- First ring of a pipette's volume counter. One turn is 10 µL, held in steps of 0.2 µL.
- Datum (mm): floor of the counter's room, spindle axis, heights up.
- Room: 18 across, 23.5 high; 17.6 across for the lowest 1.2.
- Spindle: 5 mm steel hexagon, 5.8 over corners, always present above 13. It turns the ring and slides 18.5 through it. At digit 0 one corner stands 100° from the pinion, on the click spring's side; the dial's lock turns with the spindle and must mesh at each click.
- Two digit rings: 8.7 bore, 6 high each, stacked from 11.3; they turn freely on this part.
- Pinion: module 0.8, eight teeth, axis 11.5 away. All teeth span 10.2 to 12.3; every second one continues down to 8.7. It must turn a quarter turn per ring turn, and be blocked otherwise. At digit 0 the carry is centred 18° past it.
- Click spring: wedge nose, 0.8 to 3 high, 64° from the pinion, on the side away from the carry.
- 121 °C steam; 50,000 a year.

Fifty notches round the foot give the clicks: 10 µL / 50 = 0.2 µL each. They are 0.2 mm deep in a drum 17.4 mm across.

Two gear teeth, 18° apart, stand at the drum's top. Once a turn they move the eight-tooth pinion by two teeth, a quarter turn. Elsewhere the smooth rim, up to 9.8 mm, lies against the pinion's long teeth and blocks it, 0.4 mm below the short ones. A notch between the two carry teeth lets a long tooth through.

A hub of 8.4 mm rises to 23.3 mm as the axle for both digit rings. Only its top 3 mm has the hexagonal hole, 5.12 mm across flats, where the spindle's hexagon is always present. The bore below is round and clears the corners, with a cone that leads the spindle in.

A ring-shaped pocket from below leaves 1.6 mm behind the drum's face, so thick plastic does not sink under the notches.

PVDF slides on the steel, meshes with the pinion and stands steam. Injection moulding forms notches, teeth and hub together.

CAD program (CadQuery, mm):

```python
"""Units ring."""

import cadquery as cq
from math import acos, cos, degrees, pi, radians, sin, tan

DRAFT = 0.6
HEX = 5
KNOB_TURN = -72
MODULE = 0.8
BACKLASH = 0.1
RING_GEAR = (20, 0, 7.1, 8.7)
RING_R, RING_H, UNITS_H, LAYER, HUB_D, CLICKS, TICK_H, TICK_DEPTH = RING_GEAR[3], 6, 11.3, 1.3, 8.4, 50, 6.6, 0.2
RIM_BLOCK = 1.1
RIM_GAP = 0.4
PIN_ANGLE = 28
KEY_Z = UNITS_H + 2 * RING_H - 3
CARRY = PIN_ANGLE + 360 / RING_GEAR[0]


def polar(r, angle):
    return r * cos(radians(angle)), r * sin(radians(angle))


def lean(length):
    return length * tan(radians(DRAFT))


def gear(size, z, height, angles):
    """A hub with involute teeth at the given angles."""
    teeth, shift, root, tip = size
    alpha = radians(20)
    base = MODULE * teeth / 2 * cos(alpha)
    half = (pi / 2 + 2 * shift * tan(alpha) - BACKLASH / MODULE) / teeth + tan(alpha) - alpha
    flank = [polar(base / cos(a), degrees(half - tan(a) + a)) for a in (acos(base / (base + (tip + 0.05 - base) * k / 3)) for k in range(4))]
    foot = polar(root - 0.2, degrees(half))
    other = [(x, -y) for x, y in flank[::-1]]
    plane = cq.Workplane("XY", origin=(0, 0, z))
    tooth = (
        plane.moveTo(*foot)
        .lineTo(*flank[0])
        .spline(flank[1:], includeCurrent=True)
        .lineTo(*other[0])
        .spline(other[1:], includeCurrent=True)
        .lineTo(foot[0], -foot[1])
        .close()
        .extrude(height)
    )
    body = plane.circle(root).extrude(height)
    for angle in angles:
        body = body.union(tooth.rotate((0, 0, 0), (0, 0, 1), angle))
    return body.intersect(plane.circle(tip).extrude(height))


def drum(low, top):
    """A ring's face, with the notched blocking rim and the two carry teeth above it."""
    pair, rim = (-180 / RING_GEAR[0], 180 / RING_GEAR[0]), top - 0.2 - LAYER
    notch = rim - RIM_BLOCK - RIM_GAP
    gap = (
        cq.Workplane("XY", origin=(0, 0, notch))
        .polyline([(0, 0), *(polar(RING_R + 1, angle) for angle in pair)])
        .close()
        .extrude(rim - notch)
    )
    return (
        cq.Workplane("XY", origin=(0, 0, low))
        .circle(RING_R)
        .extrude(rim - low)
        .faces(">Z")
        .edges()
        .chamfer(0.25)
        .cut(gap)
        .union(gear(RING_GEAR, notch, rim + LAYER - notch, pair))
        .union(cq.Workplane("XY", origin=(0, 0, rim)).circle(HUB_D / 2 + 1).extrude(top - rim))
    )


top = UNITS_H + 2 * RING_H
hub = cq.Workplane("XY", origin=(0, 0, UNITS_H)).circle(HUB_D / 2).extrude(top - UNITS_H, taper=DRAFT)

# ticks of 0.2 µL
tick = cq.Workplane("XY").polyline([(0, -0.06), (0.25, -0.49), (0.25, 0.49), (0, 0.06)]).close().extrude(TICK_H).val()
ticks = (
    cq.Workplane("XY")
    .polarArray(RING_R - TICK_DEPTH, -CARRY, 360, CLICKS)
    .eachpoint(lambda loc: tick.moved(loc))
)

groove = (
    cq.Workplane("XZ")
    .polyline([(4.4, 0), (7.1, 0), (7, TICK_H + 0.4), (4.5, TICK_H + 0.4)])
    .close()
    .revolve(360, (0, 0, 0), (0, 1, 0))
)

# bore, with a lead-in to the hexagon
bore = (
    cq.Workplane("XZ")
    .polyline([(0, 0), (3.2, 0), (3.2 - lean(KEY_Z), KEY_Z), (0, KEY_Z + 4)])
    .close()
    .revolve(360, (0, 0, 0), (0, 1, 0))
)
key = (
    cq.Workplane("XY", origin=(0, 0, KEY_Z))
    .polygon(6, (HEX + 0.12) / cos(radians(30)))
    .extrude(top - KEY_Z)
    .rotate((0, 0, 0), (0, 0, 1), KNOB_TURN - CARRY)
)

result = drum(0, UNITS_H).union(hub).cut(ticks).cut(groove).cut(bore).cut(key)
```
